One pump feeds two blast guns and a nozzle that stirs the sump. We need the piece that splits its flow: 130 L/min of water and glass bead at 1.5 bar.

It screws onto the upper end of the pump's delivery pipe, G1 male (33.25 x 2.309), with 18 mm of thread engaged. The two gun hoses leave on opposite sides and the stirrer's branch on one of those sides; all three take G1/2 male fittings (20.96 x 1.814) with 13 mm of thread. The stirrer's has a valve 30 mm across, and the hose clips are about 38 mm over their screws, so keep the branches on the same side well apart.

It comes out with the pump through a round opening of 340 mm. The delivery pipe is parallel to the opening's axis and 126 mm off it. 40 a year; tooling must be cheap.

Turning corners is where bead cuts, so I want thick, resilient walls: a block of cast polyurethane with its passages cored in the mould and the threads tapped afterwards.

The block is 60 mm square and 130 mm long, with corners rounded to 10 mm. However it ends up turned on the pipe, its corners stay within 126 + 38 = 164 mm of the opening's axis, inside the 170 mm available. With the hose tails and the stirrer's valve on, it has to be turned about 14° to pass.

The inlet thread is 20 mm deep. A 26 mm passage runs on from it and stops 12 mm short of the far end. The walls beside it are 17 mm thick, far more than 1.5 bar needs; the rest is for wear and for the threads.

The gun ports face each other 42 mm from the inlet face. The stirrer's port is at 105 mm, 63 mm from its neighbour, so valve and hose clip clear each other. All three have 15 mm of thread for the 13 mm fittings.

CAD program (CadQuery, mm):

```python
"""Slurry manifold."""

import math
import cadquery as cq

G12 = (20.96, 1.814)
G1 = (33.25, 2.309)
DRILL_ANGLE, TAP_ROOM = 118, 3  # pitches of drilled hole under a blind thread
OUTLET_D = 26
MANIFOLD = 60
MANIFOLD_L = 130
MANIFOLD_WALL = 12
STIR_PORT = 105
GUN_PORT = 42
BRANCH_WAY = 16
G1_DEEP = 18
G12_DEEP = 15


def tan(degrees):
    return math.tan(math.radians(degrees))


MANIFOLD_PORTS = [
    cq.Location(cq.Vector(side * MANIFOLD / 2, 0, z), cq.Vector(0, 1, 0), side * 90)
    for side, z in ((1, GUN_PORT), (-1, GUN_PORT), (1, STIR_PORT))
]


def core(thread):
    """The drill for a thread."""
    return round(thread[0] - thread[1] + 0.01, 1)


def drill_point(d):
    return d / 2 / tan(DRILL_ANGLE / 2)


def tapped_hole(thread, depth):
    """A tool for a blind thread down from the origin, with room under it for the tap."""
    d = core(thread)
    drilled = depth + TAP_ROOM * thread[1]
    return (
        cq.Workplane("XZ")
        .polyline([
            (0, 0),
            (thread[0] / 2, 0),
            (thread[0] / 2, -depth),
            (d / 2, -depth),
            (d / 2, -drilled),
            (0, -drilled - drill_point(d)),
        ])
        .close()
        .revolve(360, (0, 0, 0), (0, 1, 0))
    )


manifold = (
    cq.Workplane("XY")
    .box(MANIFOLD, MANIFOLD, MANIFOLD_L, centered=(True, True, False))
    .edges("|Z")
    .fillet(10)
)
outlet = cq.Workplane("XY").circle(OUTLET_D / 2).extrude(MANIFOLD_L - MANIFOLD_WALL)
manifold = manifold.cut(outlet)
manifold = manifold.cut(tapped_hole(G1, G1_DEEP + 2).rotate((0, 0, 0), (1, 0, 0), 180))

branch = cq.Workplane("XY").circle(BRANCH_WAY / 2).extrude(-MANIFOLD / 2)
port = tapped_hole(G12, G12_DEEP).union(branch)
for place in MANIFOLD_PORTS:
    manifold = manifold.cut(cq.Workplane(obj=port.val().moved(place)))

result = manifold
```
